A gearmotor steers a tractor's drive wheel through this pinion. It meshes with a ring gear of module 2.5, 100 teeth and 20° pressure angle, at 150 mm between centres. Heights are from the plate below: the ring's teeth lie from 4 to 24 mm, and the plate that carries the motor begins at 40 mm. The motor's shaft is 19 mm in diameter, with a 6 × 6 × 20 mm parallel key, and comes down from above. It gives 25 N m at 50 rpm and 45 N m at peak, in both directions, stopping and reversing all day. The space is vented and humid. The need is 60 a year.

Centre distance and module leave only one tooth count: 2 × 150 / 2.5 − 100 = 20. The pitch diameter is 50 mm, so the peak torque puts 45 / 0.025 = 1,800 N on a tooth. Over the ring's 20 mm face that is about 1,800 / (20 × 2.5 × 0.32) = 113 MPa at the root, which C45 carries without hardening.

The blank is turned and the teeth hobbed on its bore, so they run true to the shaft. They are 24 mm wide and overlap the ring by 2 mm at each end, which forgives height errors. They are thinned by 0.2 mm for backlash.

A hub, 38 mm across and 12 mm high, stands above the teeth. It holds an M5 set screw a quarter turn from the keyway, and stops 2 mm short of the motor's plate. The keyway is broached right through. Blackening gives light protection without building up on the teeth.

The part in CadQuery (millimetres):

```python
"""Steering pinion. z = 0 is the underside of its teeth, 2 mm above the plate below."""

import math
import cadquery as cq

LEAD_IN = 0.5
MODULE = 2.5
PINION_TEETH = 20
BACKLASH = 0.2
PINION_W, PINION_HUB_D, PINION_HUB_H, PINION_BORE = 24, 38, 12, 19
KEY_W = 6
KEYWAY = 2.8


def gear_outline(teeth):
    """Involute spur teeth, 20 degrees, the first one on the x axis."""
    pitch_r, pressure = MODULE * teeth / 2, math.radians(20)
    base_r, root_r, tip_r = pitch_r * math.cos(pressure), pitch_r - 1.25 * MODULE, pitch_r + MODULE
    involute = lambda r: math.tan(a := math.acos(min(base_r / r, 1))) - a
    half = lambda r: (math.pi * MODULE / 2 - BACKLASH) / (2 * pitch_r) + involute(pitch_r) - involute(r)
    polar = lambda r, a: (r * math.cos(a), r * math.sin(a))
    radii = [root_r + (tip_r - root_r) * k / 6 for k in range(7)]
    step = 2 * math.pi / teeth
    outline = cq.Workplane("XY").moveTo(*polar(root_r, -half(root_r)))
    for k in range(teeth):
        middle = k * step
        outline = (
            outline
            .spline([polar(r, middle - half(r)) for r in radii[1:]], includeCurrent=True)
            .threePointArc(polar(tip_r, middle), polar(tip_r, middle + half(tip_r)))
            .spline([polar(r, middle + half(r)) for r in reversed(radii[:-1])], includeCurrent=True)
            .threePointArc(polar(root_r, middle + step / 2), polar(root_r, middle + step - half(root_r)))
        )
    return outline.close()


def pinion(width, hub_d, bore, screw):
    """Teeth from z = 0, then a hub with a set screw from +y."""
    set_screw = (
        cq.Workplane("XZ", origin=(0, 0, width + PINION_HUB_H / 2))
        .circle(screw / 2)
        .extrude(-hub_d)
    )
    return (
        gear_outline(PINION_TEETH)
        .extrude(width)
        .faces(">Z").workplane(origin=(0, 0, 0))
        .circle(hub_d / 2).extrude(PINION_HUB_H)
        .faces(">Z").workplane(origin=(0, 0, 0))
        .hole(bore)
        .faces(">Z").edges().chamfer(LEAD_IN)
        .cut(set_screw)
    )


keyway = cq.Workplane("XY").box(
    PINION_BORE / 2 + KEYWAY, KEY_W, PINION_W + PINION_HUB_H, centered=(False, True, False)
)  # DIN 6885

result = pinion(PINION_W, PINION_HUB_D, PINION_BORE, 5).cut(keyway)
```
